- Closes a window in a steel wall round three live copper straps, so that nobody can reach from a tenant's breaker room into the sealed meter side.
- Datum: depth from the cabinet's back, heights down from the meter's centre.
- Window: depths 91 to 155, 244 to 371 down.
- The straps are already in place when this part goes in. Each is 4 mm thick, starts at depth 104, 121 or 138, and fills 338 to 358 down.
- Three 4 mm rivets into the wall: depth 83 at 250 and 362 down; depth 145 at 235 down.
- It also carries an M8 test stud (depth 138, 272 down) and a snap bushing for a wire, in a 14.3 mm hole (depth 102, 291 down).
- It must insulate and resist flame and tracking.
- 6,000 a year.

Since the straps can't be threaded through holes any more, the barrier is a comb: three slots, open at the bottom, that drop over them from above.

GPO-3, a glass polyester laminate, insulates and resists tracking, and 4 mm of it is stiff enough to carry the test stud. It is drilled and routed from flat sheet, which needs no mould for a flat outline with holes.

The plate is 91 x 150 mm. It laps the window by 17 mm at the back and 18 mm above, where the rivets sit on the steel, by 10 mm in front and by 5 mm below.

Each slot is 5 mm wide, so 0.5 mm stays free on either face of a strap for its coating and for assembly. It ends 2 mm above the strap's upper edge. The stud's hole is a close 8.4 mm, and the wire's hole is cut to the bushing's 14.3 mm.

CAD program (FreeCAD, mm):

```python
"""Strap barrier. Comb that shuts the divider's window round the feed straps; X is the depth, Z points to the left."""

import FreeCAD as App
import Part
from FreeCAD import Vector

RIVET_HOLE = 4.1
BREAKER_X = 127.5
SECTION_D = 134
SECTION_T = 4
STRAP_D = SECTION_D + SECTION_T
STRAP_W = 20
STRAP_T = 4
M8_CLOSE = 8.4
BREAKER_POLE = 35
RUN_DZ = -348
RUN_STEP = 17
RUN_D = [STRAP_D - k * RUN_STEP for k in (2, 1, 0)]
STRAP_BARRIER_T, STRAP_BARRIER_DZ, STRAP_BARRIER_D = 4, (-376, -226), (74, 165)
PASS_RIVETS = [(-362, 83), (-250, 83), (-235, 145)]
TEST_NEUTRAL = (-272, 138)
JAW_CLIP = dict(bore=4, reach=10)
LEAD_TAB_X = BREAKER_X - BREAKER_POLE / 2
TAB_CLIP_SCREWS = [(LEAD_TAB_X, dz) for dz in (-281, -301)]  # screws of two wire clips on a neighbouring part; the first clip holds the wire that passes through this plate
LEAD_HOLE, LEAD_PASS = (TAB_CLIP_SCREWS[0][1] - JAW_CLIP["reach"], 102), 14.3  # in the strap barrier, for a 9/16 in snap bushing


def pad(size, z0, z1, places=((0, 0),), r=2):
    """Rounded rectangles, from z0 up to z1."""
    w, l = size
    h = z1 - z0
    pads = []
    for x, y in places:
        box = Part.makeBox(w, l, h, Vector(x - w / 2, y - l / 2, z0))
        upright = [e for e in box.Edges if abs(e.Vertexes[0].Z - e.Vertexes[-1].Z) > h / 2]
        pads.append(box.makeFillet(r, upright))
    return pads


def pegs(d, z0, z1, places=((0, 0),)):
    """Rounds, from z0 up to z1."""
    return [Part.makeCylinder(d / 2, z1 - z0, Vector(x, y, z0)) for x, y in places]


(back, front), (low, top) = STRAP_BARRIER_D, STRAP_BARRIER_DZ
slot_l = RUN_DZ + STRAP_W / 2 + STRAP_T / 2 - low
barrier = pad((front - back, top - low), 0, STRAP_BARRIER_T, [((front + back) / 2, (top + low) / 2)])[0]
cuts = pad((STRAP_T + 1, 2 * slot_l), 0, STRAP_BARRIER_T, [(d + STRAP_T / 2, low) for d in RUN_D], r=2.3)
cuts += pegs(RIVET_HOLE, 0, STRAP_BARRIER_T, [(d, dz) for dz, d in PASS_RIVETS])
cuts += pegs(M8_CLOSE, 0, STRAP_BARRIER_T, [TEST_NEUTRAL[::-1]])
cuts += pegs(LEAD_PASS, 0, STRAP_BARRIER_T, [LEAD_HOLE[::-1]])

result = barrier.cut(cuts)
Part.show(result)
```
